- Holds a charging regulator (0.8 kg) and a radio receiver (0.25 kg) under the tube cage of a mower, both hanging. Allow ten times their weight for jolts.
- Datum: crossing of the axes of the right cage rail, which runs back from here, and a cross tube, which runs inboard. Both are level 25 mm tubes, and may be welded to.
- A sheet-steel lamp panel ends the space 367 mm behind the datum, and may be welded to as well.
- Regulator: four M8 threads, 98 mm lengthwise by 68 mm, centred 294 mm behind and 57 mm inboard.
- Receiver: two M8 threads 142 mm apart lengthwise, centred 102 mm behind and 49 mm inboard.
- An 8 mm cable harness runs lengthwise 117 mm inboard and 40 mm below the datum. It needs two clips with M6 screws.
- 300 a year; rain and vibration.

Ten times the weight of both units is only about 103 N, so a 2 mm DC01 sheet is enough if its edges are held. It lies against the underside of rail and cross tube and butts against the lamp panel, which gives three welded edges.

The fourth edge, inboard, would flutter with the engine. It is folded down by a 20 mm lip, which stiffens it and also gives the harness clips an upright face. Two 8.75 mm holes in the lip take M6 self-clinching nuts, 64 and 199 mm behind the cross tube.

The flat is 371 × 110 mm and has six 9 mm holes, so the units bolt up from below with their screws put in from above. One fold and a laser-cut outline need no tooling. The sheet is welded into the cage and powder coated with it, with the bolted faces masked. These stay bare steel and would rust in the rain, so they are waxed before the units and clips go on.

The part in FreeCAD (millimetres):

```python
"""Shelf. Under the right rail; the regulator and the receiver hang from it.

x runs forward, y inboard, and z up from the sheet's underside; the brief's datum is at (79, -260, 14.5).
"""

import FreeCAD as App
import Part
from FreeCAD import Vector
import math

RIGHT, LEFT = -1, 1
SIDES = (RIGHT, LEFT)
CLEAR = {3: 3.4, 4: 4.5, 5: 5.5, 6: 6.6, 8: 9, 10: 11}  # ISO 273 medium clearance holes
CLINCH_HOLE = 8.75  # for an M6 self-clinching nut
RAIL_Y = 260
CROSS_X = (79, 342)
PANEL_T = 2
PANEL_X = (-372, -292)
SHELF_T, SHELF_Y, SHELF_LIP = 2, -154, 20
SHELF_CLIP_X = (-120, 15)
REGULATOR_AT, REGULATOR_BOLTS = (-215, -203), (98, 68)
RECEIVER_AT, RECEIVER_BOLTS = (-23, -211), 142


def grid_of(centre, size):
    return [(centre[0] + i * size[0] / 2, centre[1] + j * size[1] / 2) for i in (-1, 1) for j in (-1, 1)]


SHELF_HOLES = grid_of(REGULATOR_AT, REGULATOR_BOLTS) + [(RECEIVER_AT[0] + s * RECEIVER_BOLTS / 2, RECEIVER_AT[1]) for s in SIDES]

span = (PANEL_X[1] + 2 * PANEL_T, CROSS_X[0] + 4)
r_in = SHELF_T  # inside radius of the bend
r_out = r_in + SHELF_T
edge_y = -RAIL_Y - 4
lip_z = -r_in - SHELF_LIP


def on_bend(r, angle):
    """The point of the bend at radius r, `angle` degrees down from the sheet."""
    a = math.radians(angle)
    return Vector(span[0], SHELF_Y + r * math.sin(a), -r_in + r * math.cos(a))


# Section of the folded sheet, at its rear end
inner = [on_bend(r_in, a) for a in (0, 45, 90)]
outer = [on_bend(r_out, a) for a in (90, 45, 0)]
lip_inner = Vector(span[0], SHELF_Y + r_in, lip_z)
lip_outer = Vector(span[0], SHELF_Y + r_out, lip_z)
edge_top = Vector(span[0], edge_y, SHELF_T)
edge_bottom = Vector(span[0], edge_y, 0)
section = Part.Wire([
    Part.LineSegment(edge_bottom, inner[0]).toShape(),
    Part.Arc(*inner).toShape(),
    Part.LineSegment(inner[2], lip_inner).toShape(),
    Part.LineSegment(lip_inner, lip_outer).toShape(),
    Part.LineSegment(lip_outer, outer[0]).toShape(),
    Part.Arc(*outer).toShape(),
    Part.LineSegment(outer[2], edge_top).toShape(),
    Part.LineSegment(edge_top, edge_bottom).toShape(),
])
shelf = Part.Face(section).extrude(Vector(span[1] - span[0], 0, 0))

holes = [Part.makeCylinder(CLEAR[8] / 2, 3 * SHELF_T, Vector(x, y, -SHELF_T)) for x, y in SHELF_HOLES]
holes += [
    Part.makeCylinder(CLINCH_HOLE / 2, 3 * SHELF_T, Vector(x, SHELF_Y + r_in - SHELF_T, -r_in - SHELF_LIP / 2), Vector(0, 1, 0))
    for x in SHELF_CLIP_X
]
shelf = shelf.cut(holes)

result = shelf
Part.show(result)
```
